- Ties a spread leg of a music stand to the foot of its column. Three are used in each stand, 60,000 a year.
- Datum: the pivot on the column, a rivet shoulder of 6 mm diameter and 2.4 mm length, standing on the side of a 30 mm tube.
- The other pivot is a 5 mm rivet through a 22 mm leg tube. With the leg spread it lies 165.7 mm further out and 10.1 mm higher.
- Column and leg have their axes in one upright plane, so their sides lie 15 mm and 11 mm from it. The brace runs beside both.
- Folded, the leg pivot stands 163 mm above the datum and 31.5 mm out from the column's axis, and the brace must still clear the column.
- Pull: 75 N when the stand is about to tip.
- Both joints turn freely, indoors and in damp vans.

The pivots are 166 mm apart, and the load is a 75 N pull. A flat steel strip of 12 x 1.9 mm carries that at 7 MPa through its narrowest section, beside the 6.4 mm hole. At this number it comes from a progressive die, is tumbled and then powder coated.

The sides of the two tubes differ by 4 mm, so the strip has a 4 mm joggle and lies flat at both pivots. The step cannot start at the column: folded, the first part of the strip still crosses the tube's side and would run into it. It starts 60 mm out and ends at 152 mm, which leaves 14 mm of flat strip before the leg's rivet. Spread over 92 mm, the slope is gentle, and the bends have a 4 mm inside radius. At the first bend the strip lies 1.45 mm off the straight line between the pivots, so the pull also bends it: 75 N x 1.45 mm over a section modulus of 7.2 mm³ is 15 MPa, and with 3 MPa of plain pull the stress there is 18 MPa. That is the highest in the brace, and still little for mild steel.

The holes are 6.4 and 5.4 mm, which leaves room for the coat round the 6 mm shoulder and the 5 mm rivet. The ends are round, so no corner swings out as the brace turns.

The model, in CadQuery:

```python
"""Brace. The joggle steps from the side of the column to the side of the thinner leg.

The brace is drawn lying flat. The origin is the column pivot, on the face toward the tubes;
X runs to the leg pivot, and Z along the rivets, away from the tubes.
"""

import math
import cadquery as cq

RIVET_HOLE = 5.4
SHOULDER_HOLE = 6.4
LEG_D = 22
BRACE_L = 166
BRACE_W = 12
BRACE_T = 1.9
JOGGLE_FROM, JOGGLE_TO, JOGGLE_R = 60, 152, 4
LOWER_D = 30
JOGGLE = (LOWER_D - LEG_D) / 2

# Bend angle, and the centres of the two bends in the XZ plane
bend = math.atan2(JOGGLE, JOGGLE_TO - JOGGLE_FROM)
mid_r = JOGGLE_R + BRACE_T / 2
outer_r = JOGGLE_R + BRACE_T
setback = mid_r * math.tan(bend / 2)
upper = (JOGGLE_FROM - setback, -JOGGLE_R)
lower = (JOGGLE_TO + setback, outer_r - JOGGLE)


def on_bend(centre, r, angle):
    """Point on a bend, at an angle from the vertical; a negative r is below the centre."""
    return (centre[0] + r * math.sin(angle), centre[1] + r * math.cos(angle))


strip = (
    cq.Workplane("XZ", origin=(0, BRACE_W, 0))
    .moveTo(-BRACE_W, 0)
    # Underside
    .lineTo(*on_bend(upper, JOGGLE_R, 0))
    .threePointArc(on_bend(upper, JOGGLE_R, bend / 2), on_bend(upper, JOGGLE_R, bend))
    .lineTo(*on_bend(lower, -outer_r, bend))
    .threePointArc(on_bend(lower, -outer_r, bend / 2), on_bend(lower, -outer_r, 0))
    .lineTo(BRACE_L + BRACE_W, -JOGGLE)
    # Top side
    .lineTo(BRACE_L + BRACE_W, BRACE_T - JOGGLE)
    .lineTo(*on_bend(lower, -JOGGLE_R, 0))
    .threePointArc(on_bend(lower, -JOGGLE_R, bend / 2), on_bend(lower, -JOGGLE_R, bend))
    .lineTo(*on_bend(upper, outer_r, bend))
    .threePointArc(on_bend(upper, outer_r, bend / 2), on_bend(upper, outer_r, 0))
    .lineTo(-BRACE_W, BRACE_T)
    .close()
    .extrude(2 * BRACE_W)
)

outline = (
    cq.Workplane("XY", origin=(0, 0, -2 * JOGGLE))
    .pushPoints([(BRACE_L / 2, 0)])
    .slot2D(BRACE_L + BRACE_W, BRACE_W)
    .pushPoints([(0, 0)])
    .circle(SHOULDER_HOLE / 2)
    .pushPoints([(BRACE_L, 0)])
    .circle(RIVET_HOLE / 2)
    .extrude(4 * JOGGLE)
)

result = strip.intersect(outline)
```
